Job: cover the rear end of one stator tooth, shape the coil's end turns, hold both wire ends in place for soldering, and support a ring-shaped circuit board. Heights are from the core's rear face; x is across the tooth, r out from the motor's axis along it.
- Tooth 6.8 wide, r 22 to 38.5, one every 30°; a 2 mm locating hole at r 40.8.
- Slot liners: 0.25 mm film on the slot's side of the tooth's flanks, of r 22 and of r 38.5, standing up to height 2.2.
- Coil: 1.28 mm wire; the first layer's underside is at height 3.15, the top at 7.
- Wire ends, bare, 1.18 mm: at x 4.3 and −6.9, r 39, rising to height 10.6.
- Board: underside at height 8, 1.6 thick, with a 2.1 mm hole at x −3.8, r 39.8.
- A 2 mm lead may leave the board forward at x 0, r 39.5, and turn outward to a slot in the housing.
- Room: r 20.5 to 43; housing from height 13, or 8.5 inside r 24.
- 120 °C, varnished. Twelve a motor, 60,000 a year.

Twelve of these must present 24 wire ends to one board, so position matters as much as insulation. PPS-GF40 is moulded to size, and holds it at 120 °C.

The saddle, 6.7 wide and 3.15 high with 1 mm edge radii, carries the first layer. It is cored from below to keep its walls near 1.2. A 1.94 mm peg locates it in the iron.

The outer wall does the rest. It is 2.5 thick, so that grooves can be sunk into its inner face and still leave 1.37 behind the wire. The grooves are 1.1 wide at the bottom and open upward by half a degree a side for the mould, to 1.2 at the top. The bare wire is pressed in, and they nip it from height 5, where its bend ends, up to height 7. Grooves 1.22 wide at the bottom would place the wire but not hold it: it would have 0.04 to 0.14 of play, and could spring back toward the axis.

The wall's top, at 8, is the board's seat. A 1.8 mm peg rises to 11.6, 1 mm past the wire ends, so it guides the board before the wires meet their holes. A notch in the middle, 2.6 wide at its foot, lets the lead through.

The model, in build123d:

```python
"""Terminal insulator. At the rear: its outer wall grips both coil ends in grooves, and carries the connection board on a peg."""

from build123d import *

SHEETS = 150
SHEET_T = 0.5
CORE_L = SHEETS * SHEET_T
TOOTH_W = 6.8
SHOE_BACK = 22
SLOT_FLOOR = 38.5
PEG_R, PEG_D, PEG_L = 40.8, 2, 3
LINER_T = 0.25
LINER_OUT = 2.2
WIRE_D, WIRE_PITCH, WIRE_BEND = 1.2, 1.3, 1.6  # 1.18 copper, 1.28 over its class 200 enamel, drawn as one rod
LAYERS = [range(12), range(10, -1, -1), range(1)]  # places in from the slot's floor: 24 turns, which begin and end at the outer wall
COIL_END = LINER_OUT + WIRE_BEND
WIRE_U = SLOT_FLOOR - LINER_T - WIRE_PITCH / 2
WIRE_V = TOOTH_W / 2 + LINER_T + WIRE_PITCH / 2
TAIL_U = 39
TAIL_JOG_AT = 2.8
TAIL_OUT = 1
INSULATOR_WALL, INSULATOR_H, INSULATOR_W, TERMINAL_H, TERMINAL_T = 1.2, 7, 17.2, 8, 2.5
BOARD_PEG_AT, BOARD_PEG_D, BOARD_PEG_L = (-3.8, 39.8), 1.8, 3.6  # longer than the coil ends, so that the board is guided before it meets them
BOARD_T = 1.6


def figure(points, plane=Plane.XY):
    """A closed figure through the points, with its rounded corners."""
    with BuildSketch(plane) as sketch:
        with BuildLine():
            Polyline([p[:2] for p in points], close=True)
        make_face()
        for x, y, radius in (p for p in points if len(p) == 3):
            fillet(sketch.vertices().sort_by_distance((x, y, 0))[0], radius)
    face = sketch.sketch.face()
    return face if face.normal_at().dot(plane.z_dir) > 0 else -face


def section(points):
    """Half of a round piece's section, to revolve about Z."""
    return figure(points, Plane.XZ)


def round_tool(points):
    """A round piece by its half section; here, each of the two pegs."""
    with BuildPart() as tool:
        revolve(section(points), Axis.Z)
    return tool.part


SADDLE_H = COIL_END - WIRE_PITCH / 2
WALL_U = SLOT_FLOOR + 0.05


def insulator_body(wall_t, wall_h):
    """Stands on a tooth's end: a saddle for the coil between two walls, and a peg in the yoke."""
    inner, half = SHOE_BACK - 0.05, TOOTH_W / 2 - 0.05
    with BuildPart() as part:
        extrude(figure([(-half, 0), (half, 0), (half, SADDLE_H, 1), (-half, SADDLE_H, 1)], Plane.XZ.offset(-inner + 0.5)), inner - WALL_U - 1)
        with BuildSketch():
            with Locations((0, inner - 0.55)):
                Rectangle(TOOTH_W + 2.6, 1.1)
        extrude(amount=INSULATOR_H - 1, taper=0.6)
        with BuildSketch():
            with Locations((0, WALL_U + wall_t / 2)):
                Rectangle(INSULATOR_W, wall_t)
        extrude(amount=wall_h, taper=0.6)
        with BuildSketch():
            with Locations((0, PEG_R - 0.3)):
                Rectangle(4, 3.4)
        extrude(amount=INSULATOR_WALL, taper=2)
        with Locations((0, PEG_R)):
            add(round_tool([(0, 0), (PEG_D / 2 - 0.03, 0), (PEG_D / 2 - 0.06, 0.4 - PEG_L), (PEG_D / 2 - 0.35, -PEG_L), (0, -PEG_L)]))
        # The saddle is cored from below
        with BuildSketch():
            with Locations((0, (inner + WALL_U) / 2)):
                Rectangle(2 * (half - INSULATOR_WALL), WALL_U - inner - 0.4)
        room = extrude(amount=SADDLE_H - INSULATOR_WALL, taper=2, mode=Mode.PRIVATE)
        add(room.fillet(0.5, room.edges().group_by(Axis.Z)[-1].filter_by(Axis.Y)), mode=Mode.SUBTRACT)
    return part.part


def coil_turns():
    """Each turn's place beside the tooth (v, u) and its height over the core's ends, in the order of winding."""
    return [(WIRE_V + n * WIRE_PITCH, WIRE_U - k * WIRE_PITCH, COIL_END + n * WIRE_PITCH) for n, places in enumerate(LAYERS) for k in places]


def coil_corners():
    """The wire's corners, from one tail to the other."""
    turns = coil_turns()
    rear = [CORE_L + z for z in (TAIL_JOG_AT, *[over for _, _, over in turns[1:]], TAIL_JOG_AT)]
    wound = [p for (v, u, over), enters, leaves in zip(turns, rear, rear[1:]) for p in ((v, u, enters), (v, u, -over), (-v, u, -over), (-v, u, leaves))]
    first, last = ([(v, TAIL_U, z + TAIL_U - u), (v, TAIL_U, CORE_L + TERMINAL_H + BOARD_T + TAIL_OUT)] for v, u, z in (wound[0], wound[-1]))
    return [*first[::-1], *wound, *last]


COIL_TAILS = [coil_corners()[k][:2] for k in (0, -1)]

r, top, grip = BOARD_PEG_D / 2, TERMINAL_H + BOARD_PEG_L, WIRE_D / 2 - 0.05  # the grooves are narrower than the bare wire, and nip it
with BuildPart() as part:
    add(insulator_body(TERMINAL_T, TERMINAL_H))
    with Locations(BOARD_PEG_AT):
        add(round_tool([(0, TERMINAL_H), (r, TERMINAL_H), (r - 0.03, top - 1), (r - 0.5, top), (0, top)]))
    with BuildSketch(Plane.XY.offset(TAIL_JOG_AT - 0.4)):
        with Locations([(v, u - 1) for v, u in COIL_TAILS]):
            SlotCenterToCenter(2, 2 * grip, rotation=90)
    extrude(amount=TERMINAL_H, taper=-0.5, mode=Mode.SUBTRACT)
    # The wall is notched in the middle, where a phase lead passes
    extrude(figure([(-1.3, LINER_OUT, 0.8), (1.3, LINER_OUT, 0.8), (1.6, TERMINAL_H), (-1.6, TERMINAL_H)], Plane.XZ.offset(-WALL_U)), -4, mode=Mode.SUBTRACT)

result = part.part
```
